A robotic mower's floating shell has an opening at the nose, framed by a coloured trim. This panel closes its front part and carries two thin labels, each up to 85 mm wide. Coordinates run from the ground under the drive axle, y to the rear, z up.

- Trim edge, both sides: (±42, -157, 161), (±51, -149, 167), (±57, -126, 200), (±62, -97, 224), (±66, -68, 237). The panel must hide this edge.
- Shell: two cups with floors at (±40, -102, 197), 7.9 mm wide there, each with a 4 mm hole open from below.
- Behind it stands the hatch's round front, radius 23 about y -34, z 231. The shell can move 7 mm toward it. Nobody should see down into that gap.
- Sun, rain and hose water; no load beyond a hand.
- No paint. 30,000 a year.

The panel is seen from above all day, so I mould it in ASA, coloured right through, which holds up in sunlight. One curved plate with a 2.6 mm wall follows the trim edge. It overlaps that edge by 1.5 mm on each side and floats 0.7 mm above it, so small errors in the trim don't show. Bevelled flanks lift the middle clear of the trim and stiffen the plate.

Two bosses, 7.4 mm at the foot, drop into the shell's cups and take 3.5 mm tapping screws from below, so no screw shows. At the back a 1.6 mm rib hangs down to z 223 and hides what lies under the plate. It stands at y -71.5, and the hatch's front is at -57, so more than 6 mm remains after the shell has moved its 7 mm. But the rib doesn't cover the gap itself: from straight above, a slot about 12 mm wide would stay open between the plate's back edge, at y -69, and the hatch. So a lip of 1 mm black EPDM rubber bridges it. The lip is a piece of its own, which this program doesn't draw, and I ask its designer for a moulded angle: an upright leg, 116 mm long and 10 mm high, is glued to the back of the rib, and the upper face lies at z 236, just under the plate. The lip is 126 mm wide as far back as y -66, between the trim's edges, and 134 mm from y -64 on, about as wide as the plate's back edge. It reaches back 13 mm in the middle and 21 mm at its ends, where the hatch curves away with a radius of 290 mm. Seen from above, it ends 0.5 mm short of the hatch, and when the shell moves its 7 mm, the lip folds into the 5 mm that are left. The labels lie in seats 0.5 mm deep, which protect their edges from grass and fingernails. The plate is open below, so a two-part mould without slides is enough.

CAD program (build123d, mm):

```python
"""Nose panel."""

import math
from functools import cache
from build123d import *

UP = Vector(0, 0, 1)
OPENING = ((1, 2, 3, 4, 6), (
    ((0, -161, 161), (22, -160, 161)), ((42, -157, 161),), ((51, -149, 167), (57, -126, 200), (62, -97, 224)), ((66, -68, 237), (80, -65, 238)),
    ((93, -49, 244),), ((97, 7, 251), (97, 40, 246)), ((96, 66, 235),), ((90, 119, 232), (81, 179, 229), (69, 239, 226)),
    ((55, 294, 223), (51, 302, 223)), ((43, 306, 222),), ((0, 311, 221),)))
SPANS = 10
BLENDS = {2: (0.06, 0.03), 6: (0.07, 0.07)}  # share of the spans before and after a crease that its blend takes


def flipped(point):
    return Vector(-point.X, point.Y, point.Z)


def heading(before, here, after):
    """Direction of the parabola through three points, at the middle one."""
    a, b = here - before, after - here
    return (a * (b.length / a.length) + b * (a.length / b.length)).normalized()


@cache
def splines(line):
    """One spline for each span of a feature line."""
    corners, spans = line
    points = [Vector(p) for span in spans for p in span]
    starts = [sum(map(len, spans[:k])) for k in range(SPANS + 1)]
    padded = [flipped(points[1]), *points, flipped(points[-2])]
    ways = [heading(*padded[i:i + 3]) for i in range(len(points))]
    edges = []
    for k, (a, b) in enumerate(zip(starts, starts[1:])):
        first, last = (points[a + 1] - points[a]).normalized(), (points[b] - points[b - 1]).normalized()
        start = ways[a] if k not in corners else first if k + 1 in corners and b == a + 1 else first * (2 * first.dot(ways[a + 1])) - ways[a + 1]
        end = ways[b] if k + 1 not in corners else last if k in corners and b == a + 1 else last * (2 * last.dot(ways[b - 1])) - ways[b - 1]
        edges.append(Edge.make_spline(points[a:b + 1], [start, end]))
    return edges


@cache
def at(line, t):
    """The point of a feature line at station t: the span's number plus the share of it. Creases are blended."""
    if not 0 <= t <= SPANS:
        return flipped(at(line, -t if t < 0 else 2 * SPANS - t))
    edges = splines(line)
    for k, (before, after) in BLENDS.items():
        if k - before < t < k + after:
            u = (t - k + before) / (before + after)
            return (edges[k - 1] @ (1 - before)) * (1 - u) ** 2 + (edges[k] @ 0) * (2 * u * (1 - u)) + (edges[k] @ after) * u ** 2
    k = min(int(t), SPANS - 1)
    return edges[k] @ (t - k)


def rounded_wire(corners):
    """A closed section from (point, rounding) pairs; a rounding of None makes the point the crown of a curved side."""
    def back(i, way):
        (point, size), other = corners[i % len(corners)], corners[(i + way) % len(corners)][0]
        return point + (other - point) * min(size / (other - point).length, 0.42)

    edges = []
    for i, (point, size) in enumerate(corners):
        if size is None:
            edges.append(Edge.make_bezier(back(i - 1, 1), point, back(i + 1, -1)))
            continue
        if size:
            edges.append(Edge.make_bezier(back(i, -1), point, back(i, 1)))
        if corners[(i + 1) % len(corners)][1] is not None:
            edges.append(Edge.make_line(back(i, 1), back(i + 1, -1)))
    return Wire(edges)


DRAFT = 1.0
BOSS_DRAFT = 0.6
TAPPING = {2.2: (4.2, 1.8, 1.7, 2.5, 5.0), 2.9: (5.5, 2.4, 2.3, 3.3, 6.4), 3.5: (6.6, 2.9, 2.8, 4.0, 7.4), 4.2: (8.0, 3.5, 3.3, 4.7, 8.8), 4.8: (9.1, 4.0, 3.8, 5.4, 10.0)}


def slope(angle):
    return math.tan(math.radians(angle))


def both(points):
    """Places on both sides of the centre line."""
    return [(side * x, *rest) for x, *rest in points for side in ((1, -1) if x else (1,))]


def plan(half, radius):
    """A symmetric outline from its corners on one side, front to back."""
    with BuildSketch() as outline:
        Polygon(*half, *[(-x, y) for x, y in reversed(half)], align=None)
        fillet(outline.vertices(), radius)
    return outline.face()


def pad(x, y, width, length, radius):
    with BuildSketch() as outline, Locations((x, y)):
        RectangleRounded(width, length, radius)
    return outline.face()


def layered(outline, *levels):
    """An outline that is grown by so much at each height."""
    wire = outline.outer_wire()
    return Solid.make_loft([(wire.offset_2d(grow, Kind.INTERSECTION) if grow else wire).moved(Location((0, 0, z))) for z, grow in levels], ruled=True)


def drafted(outline, root, tip, grow=0.0, draft=DRAFT):
    """An outline, grown at height root, that narrows toward height tip."""
    return layered(outline, (root, grow), (tip, grow - abs(tip - root) * slope(draft)))


def peg(x, y, diameter, root, tip, draft=BOSS_DRAFT):
    """A round boss or core pin with that diameter at height root, narrowing toward height tip."""
    base, length = Plane((x, y, root), x_dir=(1, 0, 0), z_dir=(0, 0, tip - root)), abs(tip - root)
    return Solid.make_cone(diameter / 2, diameter / 2 - length * slope(draft), length, base) if draft else Solid.make_cylinder(diameter / 2, length, base)


def boss(x, y, diameter, root, tip, draft=BOSS_DRAFT):
    """A boss with that diameter at its free end."""
    return peg(x, y, diameter + 2 * abs(tip - root) * slope(draft), root, tip, draft)


def rib(start, end, thickness, root, tip):
    """A rib that is that thick at its free edge."""
    a, b = Vector(start), Vector(end)
    side = (b - a).normalized().cross(UP) * (thickness / 2)
    return drafted(Face(Wire.make_polygon([a + side, b + side, b - side, a - side])), tip, root, draft=-BOSS_DRAFT)


def ceiling(cover, x, y):
    """Height of a cover's underside."""
    return min(point.Z for point, _ in cover.find_intersection_points(Axis((x, y, 0), (0, 0, 1))))


def hanging(cover, posts):
    """Posts that reach up to a curved cover and end 1 mm inside its wall."""
    ends = [min(post.moved(Location((0, 0, -1))).cut(cover).solids(), key=lambda s: s.bounding_box().min.Z) for post in posts]
    return [end.moved(Location((0, 0, 1))) for end in ends]


TRIM_SCREW = 3.5
NOSE_SEATS = both([(40, -102, 197)])
NOSE_CENTRE = (-35, 105)  # y, z of the axis that the nose panel curves round
NOSE_WALL = 2.6
NOSE_BACK = -71.5  # its wall toward the hatch; the rubber lip, a piece of its own, is glued to the back of it
BADGE = (0, -101, 90, 18)  # x, y, width and length of the upper label seat, in plan
LABEL, LABEL_FOOT = [(34, -164), (45, -123)], 171  # corners of the lower label seat in plan, and the height of its lower edge


def screw_bosses(cover, seats, screw):
    """Bosses under a cover: (the bosses, their pilot holes)."""
    _, _, pilot, _, diameter = TAPPING[screw]
    return hanging(cover, [boss(x, y, diameter, z + 60, z) for x, y, z in seats]), [peg(x, y, pilot, z - 1, ceiling(cover, x, y) - 1, 0.5) for x, y, z in seats]


def bossed(cover, seats):
    bosses, pilots = screw_bosses(cover, seats, TRIM_SCREW)
    with BuildPart() as part:
        add(cover)
        add(bosses)
        add(pilots, mode=Mode.SUBTRACT)
    return part.part


def nose_section(t, proud, bevel, bow, sunk=0.0):
    """Across the nose panel, where it meets the trim at station t."""
    mouth = at(OPENING, t)
    normal = Vector(0, (mouth.Y - NOSE_CENTRE[0]) * (t < 2.95), (mouth.Z - NOSE_CENTRE[1]) * (t >= 2)).normalized()  # its lower edge is level, its upper edge upright
    edge, inward = mouth + Vector(1.5, 0, 0) + normal * (0.7 - sunk), Vector(-1, 0, 0)
    ridge = edge + inward * bevel + normal * (1.4 + proud)
    crown = Vector(0, ridge.Y, ridge.Z) + normal * bow
    side = [(ridge - normal * NOSE_WALL + inward * 0.5, 0), (edge + inward * 3, 0), (edge, 0), (edge + normal * 1.4, 0), (ridge, 0)]
    return [*side, (crown, None), *[(flipped(p), r) for p, r in reversed(side)], (crown - normal * NOSE_WALL, None)]


NOSE_RUNS = [[(1.08, 1.4, 4, 4), (2, 3, 9, 6)], [(2, 3, 9, 6), (2.22, 4, 9, 6), (2.44, 4, 9, 6), (2.66, 3.6, 9, 5), (2.9, 3, 9, 4)], [(2.9, 3, 9, 4), (2.99, 1.2, 5, 1)]]


def nose_plate(sunk=0.0):
    runs = [[rounded_wire(nose_section(*row, sunk)) for row in run] for run in NOSE_RUNS]
    return Solid(Shell([Face(runs[0][0]), Face(runs[-1][-1]), *(face for run in runs for face in Shell.make_loft(run).faces())])).fix()


@cache
def make_nose_panel():
    plate, x, y, width, length = nose_plate(), *BADGE
    seats = [drafted(outline, LABEL_FOOT, 260, draft=0) for outline in (pad(x, y, width, length, length / 2 - 0.5), plan(LABEL, 3))]
    with BuildPart() as panel:
        add(bossed(plate, NOSE_SEATS))
        add(hanging(plate, [rib((-58, NOSE_BACK), (58, NOSE_BACK), 1.6, 260, 223)]))
        add([seat.intersect(nose_plate(0.5 - NOSE_WALL)).solids()[0] for seat in seats], mode=Mode.SUBTRACT)
    return panel.part


result = make_nose_panel()
```
